- The face of a 20 kg robot to which customers bolt their tools; hoses pass through its middle.
- Datum: the tool face, depths measured back from it.
- Tools need eight M5 threads on a 64 mm circle, an 80 mm h7 pilot up to 1.5 mm deep, and a 5 mm dowel at 30 mm radius, midway between two threads.
- Hollow spindle: end face at 12 mm, 50 mm bore, 70 mm outside, seven M4 threads on a 60 mm circle; the place behind the dowel is empty.
- Spindle bearing: its 70 mm inner ring ends at 8 mm, with a shim before it, drawn 0.3 mm thick and picked from 0.2 to 0.5 mm in steps of 0.02, and must be clamped.
- A fixed lip seal runs on 80 mm, between 2 and 7 mm.
- Peak torque 70 N m; 92 rpm; coolant.
- 3,000 a year.

Only 12 mm lies between tool face and spindle, so surfaces have to share jobs. One 80 mm rim is both tool pilot and seal track. It is induction hardened and ground, so neither the lip nor repeated tool changes wear it quickly.

Behind the rim a 69.97 mm spigot slides into the bearing's inner ring and centres the flange. The step between them presses on the shim and clamps the ring. As drawn, the 4.3 mm spigot leaves just the shim's room, so at assembly a shim is picked that is 0.02 mm thicker than its gap. The 50 mm bore continues the spindle's. The lip guards only the rim, so the spigot and its end face are set with flange sealant, which keeps coolant in the bore and the screw holes out of the bearing.

Seven M4 screws hold the flange, their heads sunk 0.5 mm below the face so tools sit flat. At about 6 kN each and a friction of 0.15 they carry 7 × 6,000 × 0.15 × 0.03 = 189 N m. The M5 threads lie between them and are 6.5 mm deep.

C45 hardens well enough for the track yet drills and taps easily. The piece is turned from tube, drilled on the mill and blackened.

The model, in build123d:

```python
"""Tool flange. The tool face lies at z = 100 and looks along +Z; the brief's depths run down from it."""

from dataclasses import dataclass
from math import cos, radians, sin, tan
from build123d import *

FLANGE_OUT = 100
LEAD_IN = 0.5
PITCH = {3: 0.5, 4: 0.7, 5: 0.8, 6: 1, 8: 1.25, 10: 1.5, 12: 1.75, 16: 2}
CLEAR = {3: 3.4, 4: 4.5, 5: 5.5, 6: 6.6, 8: 9, 10: 11, 12: 13.5, 16: 18}
CAP_HEAD = {3: (5.5, 2.5), 4: (7, 3), 5: (8.5, 4), 6: (10, 5), 8: (13, 6), 10: (16, 8), 12: (18, 10), 16: (24, 14)}  # ISO 4762: head, key


def polar(radius, angle, centre=(0, 0)):
    return centre[0] + radius * cos(radians(angle)), centre[1] + radius * sin(radians(angle))


def bolt_circle(diameter, count, first=0.0, centre=(0, 0)):
    return [polar(diameter / 2, first + 360 * k / count, centre) for k in range(count)]


SHIM = 0.3
J5_BEARING = (70, 100, 13)
J6_BEARING_X = 79
FLANGE_SCREWS = bolt_circle(60, 8, 22.5)[1:]
FLANGE, FLANGE_BORE, FLANGE_THICK, TOOL_HOLES, TOOL_DOWEL = 80, 50, 12, bolt_circle(64, 8), polar(30, 22.5)  # 8 x M5 on PCD 64, 80 h7, 5 H7


def half_section(points):
    """Half of a round piece, from (radius, height) points, in the XZ plane."""
    with BuildSketch(Plane.XZ) as sketch:
        with BuildLine():
            Polyline(*points, close=True)
        make_face()
    return sketch.sketch


@dataclass
class Side:
    """A flat place on a piece: the plane that it is sketched on, and the way out of the metal."""
    plane: Plane
    out: Vector

    def at(self, place=(0, 0), depth=0.0):
        return Location(Plane(self.plane.from_local_coords(tuple(place[:2])) - self.out * depth, self.plane.x_dir, self.out))

    def sketch(self, face, depth=0.0):
        return Pos(self.out * -depth) * (self.plane * face)

    def deeper(self, depth):
        return Side(Plane(self.plane.origin - self.out * depth, self.plane.x_dir, self.plane.z_dir), self.out)


def side(name, level, centre=(0, 0)):
    """The side that looks along "+X", "-Y" and so on; places on it are the other two of x, y, z, from centre."""
    flat, unit = {"X": (Plane.YZ, Vector(1, 0, 0)), "Y": (Plane.XZ, Vector(0, 1, 0)), "Z": (Plane.XY, Vector(0, 0, 1))}[name[1]]
    return Side(Plane(unit * level + flat.from_local_coords(centre), flat.x_dir, flat.z_dir), unit * (1 if name[0] == "+" else -1))


@dataclass
class Holes:
    """Drilled holes. thread: (size, depth); head: (diameter, height) of a counterbore that stands on the side; sink: a countersink's diameter."""
    name: str
    on: Side
    places: list
    d: float
    depth: float
    thread: tuple = None
    head: tuple = None
    sink: float = 0
    reamed: bool = False

    def cut(self):
        r, wide = self.d / 2, (self.thread[0] if self.thread else self.d) / 2
        points = [(0, self.head[1]), (self.head[0] / 2, self.head[1]), (self.head[0] / 2, 0)] if self.head else [(0, 0)]
        points += [(self.sink / 2, 0), (wide, wide - self.sink / 2)] if self.sink else [(wide, 0)]
        if self.thread:
            points += [(wide, -self.thread[1]), (r, -self.thread[1])]
        points += [(r, -self.depth), (0, -self.depth - r * tan(radians(20)))]
        hole = Solid.revolve(half_section(points).face(), 360, Axis.Z)
        with Locations(*(self.on.at(p) for p in self.places)):
            add(hole, mode=Mode.SUBTRACT)


def tapped(name, on, places, size, depth, head=None):
    return Holes(name, on, places, round(size - PITCH[size] + 0.01, 1), depth + 2 * PITCH[size], (size, depth), head)


def clear(name, on, places, size, depth, sunk=0.0):
    """Clearance holes for cap screws, whose heads lie in a counterbore if metal stands sunk high on the side."""
    return Holes(name, on, places, CLEAR[size], depth, head=(CAP_HEAD[size][0] + (2 if size > 6 else 1), sunk) if sunk else None)


def machine(features):
    for feature in features:
        feature.cut()


def steps(start, lands, inside=False, edge=LEAD_IN):
    """The line of a turned piece along (diameter, end) lands, with a lead-in at every outer corner."""
    way, points = -1 if inside else 1, []
    for k, (d, end) in enumerate(lands):
        drops = [way * (d - lands[i][0]) / 2 if 0 <= i < len(lands) else 9 for i in (k - 1, k + 1)]
        points += [(d / 2 - way * edge, start), (d / 2, start + edge)] if drops[0] > 1.5 * edge > 0 else [(d / 2, start)]
        points += [(d / 2, end - edge), (d / 2 - way * edge, end)] if drops[1] > 1.5 * edge > 0 else [(d / 2, end)]
        start = end
    return points[::way]


def turned(start, outside, inside=None, edge=LEAD_IN):
    """The closed half section of a turned piece."""
    return steps(start, outside, edge=edge) + (steps(start, inside, True, edge) if inside else [(0, outside[-1][1]), (0, start)])


SPINDLE_END = FLANGE_OUT - FLANGE_THICK
FLANGE_PILOT = J5_BEARING[0] - 0.03
FLANGE_PROFILE = turned(SPINDLE_END, [(FLANGE_PILOT, J6_BEARING_X + J5_BEARING[2] + SHIM), (FLANGE, FLANGE_OUT)], [(FLANGE_BORE, FLANGE_OUT)], 0.3)
FLANGE_FACE, FLANGE_SCREW_SEAT = side("+Z", FLANGE_OUT), side("+Z", FLANGE_OUT - 4.5)
FLANGE_HOLES = [clear("flange screws", FLANGE_SCREW_SEAT, FLANGE_SCREWS, 4, 7.7, sunk=5), tapped("tool screws", FLANGE_FACE, TOOL_HOLES, 5, 6.5),
                Holes("tool dowel", FLANGE_FACE, [TOOL_DOWEL], 5, 6, reamed=True)]
profile = FLANGE_PROFILE
features = FLANGE_HOLES

with BuildPart() as piece:
    revolve(half_section(profile), Axis.Z)
    machine(features)

result = piece.part
```
